At a robot's shoulder, a servo motor drives a reducer that sits in a cast cheek. This part joins the two and closes the grease room.

Heights are from the reducer's flange face, outward.
- Reducer: flange 325 mm across, with sixteen 13.5 mm holes on a 304 mm circle for M12 screws into the cheek. A 256 mm spigot with an O-ring stands 10 high.
- Cheek: the flange lies in a 326 mm recess, whose rim is at 13.
- Motor: face at 50, 180 mm square; pilot 114.3 mm, 3.2 long; four holes for M12 on a 200 mm circle. It weighs 27.5 kg and gives 80 N m at peak.
- The gear's hub, 55 mm across, turns on the axis up to 43, at up to 3,000 rpm. Grease must not pass it to the motor.
- The grease is changed with the motor in place; the axis lies level.
- 600 a year.

Motor and reducer must share one axis, so everything that centres them is turned. Grey iron, sand cast and turned all over, gives the depth cheaply at 600 a year.

The rim is 13 mm thick and ends level with the cheek. The reducer's sixteen screws pass through it too, so one set clamps both parts. A 256 mm recess takes the spigot and its O-ring.

The boss is 256 mm across at the motor's face, so the square flange rests on it whole. At its root it is 276 mm, which leaves 5 mm to the screws' heads.

Under the motor's pilot is a 72 mm seat for a 55 x 72 x 8 lip seal on the hub. The motor's M12 threads are blind: more than 6 mm of iron stays between their drill points and the grease.

Two M12 x 1.5 ports lie on a 220 mm circle, clear of the motor. One is at the top and one at the bottom, to fill and to drain.

CAD program (CadQuery, mm):

```python
"""Motor plate; the reducer's flange face is at z = 215, and z points outward to the motor."""

import math
import cadquery as cq

LEAD_IN = 0.8
PITCH = 1.75  # M12
TAP_DRILL = 10.2


def half_section(*points):
    """Radius and height, revolved about Z."""
    return cq.Workplane("XZ").polyline(points).close().revolve(360, (0, 0), (0, 1))


def broken(*points):
    """A half section whose corners marked with a third value are chamfered."""
    out = []
    for before, p, after in zip(points[-1:] + points[:-1], points, points[1:] + points[:1]):
        if len(p) > 2:
            for q in (before, after):
                t = p[2] / math.dist(p[:2], q[:2])
                out.append((p[0] + (q[0] - p[0]) * t, p[1] + (q[1] - p[1]) * t))
        else:
            out.append(p)
    return out


def top(z):
    return cq.Workplane("XY", origin=(0, 0, z))


BIG_PILOT, BIG_PCD = 114.3, 200
CHEEK_OUT = 228
CASE_FLANGE = 325
CASE_SCREWS = (304 / 2, 11.25, 360, 16)  # radius, start, sweep, count
CASE_BACK = 215
CASE_SPIGOT = 256
MOTOR_FACE, PLATE_BOSS = 265, 135
SHOULDER_SEAL, SHOULDER_SEAL_AT = (55, 72, 8), 244
GREASE_PORTS = (220 / 2, 90, 360, 2)
MOTOR_PLATE_SECTION = broken(
    (CASE_SPIGOT / 2, CASE_BACK, 1.5),
    (CASE_FLANGE / 2, CASE_BACK, 0.5),
    (CASE_FLANGE / 2, CHEEK_OUT, 1),
    (PLATE_BOSS + 3, CHEEK_OUT),
    (PLATE_BOSS, CHEEK_OUT + 3),
    (PLATE_BOSS - 3, MOTOR_FACE, 4),
    (BIG_PILOT / 2, MOTOR_FACE, LEAD_IN),
    (BIG_PILOT / 2, MOTOR_FACE - 5),
    (SHOULDER_SEAL[1] / 2, MOTOR_FACE - 5, LEAD_IN),
    (SHOULDER_SEAL[1] / 2, SHOULDER_SEAL_AT),
    (31, SHOULDER_SEAL_AT),
    (31, 230),
    (CASE_SPIGOT / 2, 230),
)

# The motor's M12 screws: 20 of thread, then the tap drill and its point
core, drilled = TAP_DRILL / 2, 20 + 3 * PITCH
tapped = half_section(
    (0, 0), (6, 0), (6, -20), (core, -20), (core, -drilled), (0, -drilled - 0.6 * core)
).val()

result = (
    half_section(*MOTOR_PLATE_SECTION)
    .copyWorkplane(top(CHEEK_OUT))
    .polarArray(*CASE_SCREWS)
    .hole(13.5, CHEEK_OUT - CASE_BACK)
    .copyWorkplane(top(MOTOR_FACE))
    .polarArray(BIG_PCD / 2, 45, 360, 4)
    .cutEach(lambda place: tapped.moved(place), True)
    .copyWorkplane(top(MOTOR_FACE))
    .polarArray(*GREASE_PORTS)
    .hole(12, MOTOR_FACE - 230)
)
```
